The lower link of a robot's waist has two upright side plates. This part joins them across their upper edges and closes the link from above.

- Side plates: 8 mm aluminium, inner faces 206 mm apart.
- Their upper edges climb at 48 degrees for 180 mm from the hood's lip, round a crest of 10 mm radius, then fall at 17 degrees for 185 mm.
- It must keep the plates square to each other under about 140 N m of sideways tilt: about 40 N m when the robot stands across a slope, and about 100 N m more when the torso is turned 90 degrees with 20 kg of fruit in the bin, 0.5 m from the turning axis.
- A cover is screwed to the climbing face with M4 screws that reach 5 mm in: 58 mm up from the lip at 66 mm each side of the middle, and 160 mm up at 84 mm.
- Outdoors, in rain. 20 a year.

One bent sheet can follow both slopes, so there is no seam at the crest. I choose 5052-H32 because it bends and welds well. The blank is laser-cut, bent once through 48 + 17 = 65 degrees, welded to the plates, then tapped and painted.

The inside radius is 10 mm, the same as the plates' crest and twice the sheet's thickness, so the sheet lies on the edges without a gap and bends without cracking. Over the plates it is 222 mm wide, flush with their outer faces. The two panels, set at an angle and welded along both sides, resist racking far better than a flat strip would. At 140 N m the plates, 214 mm apart between their middles, work against each other with about 650 N, up on one and down on the other. These forces act at the link's two joints, 230 mm apart fore and aft, so they turn the plates against each other with 650 x 0.23 = 150 N m and twist the hood. It is an open sheet, about 380 mm long round its bend: if it holds the plates alone, its shear is 3 x 150,000 / (380 x 5 x 5) = 47 MPa. Where welding has softened it, the sheet yields at 65 MPa in tension, or 38 MPa in shear. The driven plate, held by both joints, takes a part that I do not count on, so the 5 mm sheet as drawn misses this need. It must become 8 mm, which brings the shear down to 18.5 MPa, with an inside radius of 16 mm; the plates' edges are then cut 3 mm lower and their crest is rounded to 16 mm.

At 5 mm the sheet takes the M4 threads directly, with no nuts inside the link. The lower end has two ears, 248 mm over both, and a lip cut back between them.

CAD program (FreeCAD, mm):

```python
"""Link hood."""

import math
import FreeCAD as App
import Part
from FreeCAD import Vector

PLATE = 8  # frames and links
LINK_X = 103
HOOD_RISE = 48
HOOD_FALL = 17
HOOD_T = 5
HOOD_BEND = 10
HOOD_FRONT = 180
HOOD_BACK = 185
WAIST_COVER_SCREWS = [(side * x, s) for side in (1, -1) for x, s in ((66, 58), (84, 160))]
X, Y, Z = Vector(1, 0, 0), Vector(0, 1, 0), Vector(0, 0, 1)


def closed(corners):
    """The face inside corners that are single points or arcs (start, middle, end), joined by lines."""
    edges = []
    for this, following in zip(corners, corners[1:] + corners[:1]):
        if len(this) > 1:
            edges.append(Part.Arc(*this).toShape())
        if (following[0] - this[-1]).Length > 1e-6:
            edges.append(Part.LineSegment(this[-1], following[0]).toShape())
    return Part.Face(Part.Wire(edges))


def outline(*corners):
    """A polygon from corners (x, y) or (x, y, radius)."""
    points, parts = [Vector(c[0], c[1], 0) for c in corners], []
    for k, (corner, p) in enumerate(zip(corners, points)):
        if len(corner) < 3:
            parts.append([p])
            continue
        a, b = (points[k - 1] - p).normalize(), (points[(k + 1) % len(points)] - p).normalize()
        half = a.getAngle(b) / 2
        reach, depth = corner[2] / math.tan(half), corner[2] / math.sin(half) - corner[2]
        parts.append([p + a * reach, p + (a + b).normalize() * depth, p + b * reach])
    return closed(parts)


def mirrored(corners):
    """A symmetric outline from the corners of its +x half."""
    return [*corners, *((-c[0], *c[1:]) for c in reversed(corners) if c[0])]


def drill(shape, points, z, d, depth):
    """Plain holes, down from z."""
    return shape.cut([Part.makeCylinder(d / 2, depth, Vector(x, y, z), -Z) for x, y in points])


def hood_sheet():
    """The grey frame over the link: y runs up the slope from the lip, and z into the link."""
    edge = LINK_X + PLATE
    base = outline(*mirrored([(LINK_X, 0, 6), (LINK_X, -16), (124, -16, 4), (124, 46, 6), (edge, 62, 6), (edge, HOOD_FRONT)]))
    back = outline(*mirrored([(edge, 0), (edge, HOOD_BACK, 6)]))

    root = Y * HOOD_FRONT
    axis = root + Z * (HOOD_T + HOOD_BEND)
    angle = HOOD_RISE + HOOD_FALL
    section = Part.Face(Part.makePolygon([
        Vector(-edge, HOOD_FRONT, 0),
        Vector(edge, HOOD_FRONT, 0),
        Vector(edge, HOOD_FRONT, HOOD_T),
        Vector(-edge, HOOD_FRONT, HOOD_T),
        Vector(-edge, HOOD_FRONT, 0),
    ]))
    bend = section.revolve(axis, X, angle)
    flange = back.extrude(Z * HOOD_T).translated(root).rotated(axis, X, angle)
    return base.extrude(Z * HOOD_T).multiFuse([bend, flange]).removeSplitter()


hood = drill(hood_sheet(), WAIST_COVER_SCREWS, HOOD_T, 4, HOOD_T)

result = hood
Part.show(result)
```
